Two arc magnets line a small motor's steel can, whose bore is 23.0 mm. They are 2.65 mm thick and reach from 3.0 to 21.0 mm behind the front face. On one side their edges stand 45° apart, seen from the axis; on the other side each rests against a stop in the can. We need the part that sits in the 45° gap and keeps both magnets against those stops. At stall the motor's reaction on each magnet is 0.7 N along the can's wall, and about four times that is wanted.

It goes in from the open rear end, after the magnets. The rotor turns within 8.4 mm of the axis, and the end cap starts 25 mm behind the face. One per motor, a million a year.

The gap is long and shallow, which suits a flat hairpin of round wire that spreads against both edges. It is spring steel, 0.8 mm thick, and its inner side stays 10.0 mm from the axis, 1.6 mm clear of the rotor.

The bow points forward and is narrower than the feet, so the hairpin enters the gap easily and tightens as it slides in. Each leg splays by 10° and ends in a straight foot nearly 3 mm long that lies along the magnet's edge, so the ferrite isn't loaded by a wire tip.

Each half of the bow is formed 3° more open than it sits, which gives about 3 N on each magnet. The foot's middle is 10.5 mm from the bow: 3 × 10.5 = 31.5 N mm on a section modulus of 0.050 mm³ is about 630 MPa, somewhat more on the inside of the bend. Spring wire holds that. The bends have a 2.5 mm radius.

The model, in CadQuery:

```python
"""Magnet spring, drawn as it sits between the magnets, not as it is formed.

z runs rearward from 6.0 mm behind the can's front face; the motor's axis lies at x = 10.4, y = 0.
"""

from math import asin, cos, degrees, radians, sin, tan
import cadquery as cq

CAN_D = 24.2
CAN_WALL = 0.6
CAN_R = CAN_D / 2
BORE_R = CAN_R - CAN_WALL
MAGNET_ARC = 135
SPRING_WIRE, SPRING_BEND_R, SPRING_SPLAY, SPRING_FOOT = 0.8, 2.5, 10, 3.0
SPRING_CROWN = 0.4
MAGNET_EDGE_ANGLE = 90 - MAGNET_ARC / 2
SPRING_SEAT_R = BORE_R - SPRING_WIRE / 2
SPRING_SEAT_ANGLE = MAGNET_EDGE_ANGLE - degrees(asin(SPRING_WIRE / 2 / SPRING_SEAT_R))


def polar(radius, angle):
    return radius * cos(radians(angle)), radius * sin(radians(angle))


def spring_route():
    """A hairpin round the origin: bow, two splayed legs, and two feet that lie along the magnets' edges."""
    foot_y = polar(SPRING_SEAT_R, SPRING_SEAT_ANGLE)[1]
    bow_y = SPRING_BEND_R * tan(radians(90 - SPRING_SPLAY) / 2) + SPRING_CROWN / 2
    knee_z = (foot_y - bow_y) / tan(radians(SPRING_SPLAY)) - SPRING_BEND_R
    setback = SPRING_BEND_R * tan(radians(SPRING_SPLAY) / 2)
    along_z, along_y = polar(setback, SPRING_SPLAY)
    leg_y, leg_z = polar(SPRING_BEND_R, -SPRING_SPLAY)
    return [
        (foot_y, knee_z + SPRING_FOOT),
        (foot_y, knee_z + setback),
        (foot_y - along_y, knee_z - along_z),
        (SPRING_CROWN / 2 + leg_y, leg_z),
        (SPRING_CROWN / 2, -SPRING_BEND_R),
    ]


route = spring_route()
diameter = SPRING_WIRE

tip, foot_end, leg_top, leg_end, crown = route
far_tip, far_foot_end, far_leg_top, far_leg_end, far_crown = [(-y, z) for y, z in route]
path = (
    cq.Workplane("YZ")
    .moveTo(*tip)
    .lineTo(*foot_end)
    .tangentArcPoint(leg_top, relative=False)
    .lineTo(*leg_end)
    .tangentArcPoint(crown, relative=False)
    .lineTo(*far_crown)
    .tangentArcPoint(far_leg_end, relative=False)
    .lineTo(*far_leg_top)
    .tangentArcPoint(far_foot_end, relative=False)
    .lineTo(*far_tip)
    .wire()
)

result = cq.Workplane("XY", origin=(0, *tip)).circle(diameter / 2).sweep(path)
```
